The inner end of a coil's aluminium foil must be brought out at the top and joined to a neutral bar, carrying 144 A. The foil winding is 310 mm high, ends 12 mm below the coil's top and starts on a former whose front face is 108 mm from the coil's axis; this part is welded to the foil there, centred 28 mm to the right, and may be let 5 mm into the former so that the foil lies flat over it. The neutral bar is 30 mm high, its centre 50 mm above the coil's top and its back face 154 mm in front of the axis, with level slots for M8 bolts; coils may stand 2 mm high or low. An earthed clamp, front face 102 mm from the axis, begins 13 mm above the coil and needs 5.5 mm of air. A push on the neutral's cable pad puts up to 150 x (1 + 1.25 x 73 / 220) = 212 N on the joint, forward or down. 1,800 a year.

Aluminium welds directly to the foil, and 6101-T6 combines good conductivity with strength. The bar is 30 x 4.76 mm, laser-cut and cranked, at 144 / 143 = 1.0 A/mm².

Strength sets the section. A forward push of 212 N acts 50 mm above the coil, where the resin holds the bar: 212 x 50 / 113 = 94 MPa, a little over half of yield where the alloy keeps its temper. TIG welding softens it to about 60 MPa for up to 30 mm around, and a weld run to the foil's top would end 12 mm below the resin's face: the bar would bend there. So the weld must stop 20 mm short of the foil's top, 32 mm below the resin's face.

The lower leg runs the whole height of the foil, giving a long weld, and lies flush in the former, so it raises no ridge under the turns. Above, the bar cranks 46 mm forward to lie flat on the back of the neutral bar, with a lap of 30 x 30 mm. The crank starts low enough to keep 9 mm from the clamp's edge.

Both bends have a 15 mm inside radius, about three thicknesses, since this hard alloy cracks on tighter ones. The upright slot, 9 mm wide with 4 mm of travel, crosses the neutral bar's level one and takes up the coil's height. The pad is tinned for the joint.

The part in build123d (millimetres):

```python
"""Start bar. The front is -y. y is from the coil's axis, z from the coil's bottom end, and x from the bar's own middle, 28 mm right of the axis.
FOOT_H and the names in _Z below are heights from the floor, but for SLOT_Z, which is the slot's travel."""

from build123d import *

PLATE = 4.76
BAR_BEND = 15                               # inside radius that the hard bar alloy bears
LINER = 1
M8_HOLE = 9
SLOT_Z = 4
FOOT_H = 57
LIMB = 86
STACK = 186
WINDOW_H = 358
CORE_H = WINDOW_H + 2 * LIMB
CORE_Z = FOOT_H + LINER
MID_Z = CORE_Z + CORE_H / 2
PAD_T = 4
WEDGE_T = 3
CLAMP_IN = STACK / 2 + PAD_T
COIL_H = 334
MARGIN = 12                                 # from the conductor to the coil's end
COIL_Z = MID_Z - COIL_H / 2
BORE_Y = CLAMP_IN + WEDGE_T
FORMER_END = 8
FORMER_Y = BORE_Y + FORMER_END
BAR_W = 30
START_KNEE_Z = 497
START_HEEL_Z = 507
NEUTRAL_Y = 154
NEUTRAL_Z = 540
HALF = PLATE / 2
START_PATH = [(HALF - FORMER_Y, MARGIN), (HALF - FORMER_Y, START_KNEE_Z - COIL_Z),
              (-NEUTRAL_Y + HALF, START_HEEL_Z - COIL_Z), (-NEUTRAL_Y + HALF, NEUTRAL_Z + BAR_W / 2 - COIL_Z)]
START_HOLES = [(2, 0, BAR_W / 2, M8_HOLE, SLOT_Z)]


def opening(d, travel=0):
    with BuildSketch() as hole:
        SlotCenterToCenter(travel, d) if travel else Circle(d / 2)
    return hole.sketch


path = START_PATH
width = BAR_W
thickness = PLATE
radius = BAR_BEND
holes = START_HOLES

with BuildPart() as strip:
    with BuildSketch(Plane.YZ):
        with BuildLine():
            FilletPolyline(*path, radius=radius + thickness / 2)
        trace(line_width=thickness)
    extrude(amount=width / 2, both=True)
    for leg, x, distance, *size in holes:
        ends = [Vector(x, *point) for point in path[leg:leg + 2]]
        near, far = reversed(ends) if leg else ends
        along = (far - near).normalized()
        with BuildSketch(Plane(near + along * distance, x_dir=along, z_dir=along.cross(Vector(1, 0, 0)))):
            add(opening(*size))
        extrude(amount=thickness, both=True, mode=Mode.SUBTRACT)

result = strip.part
```
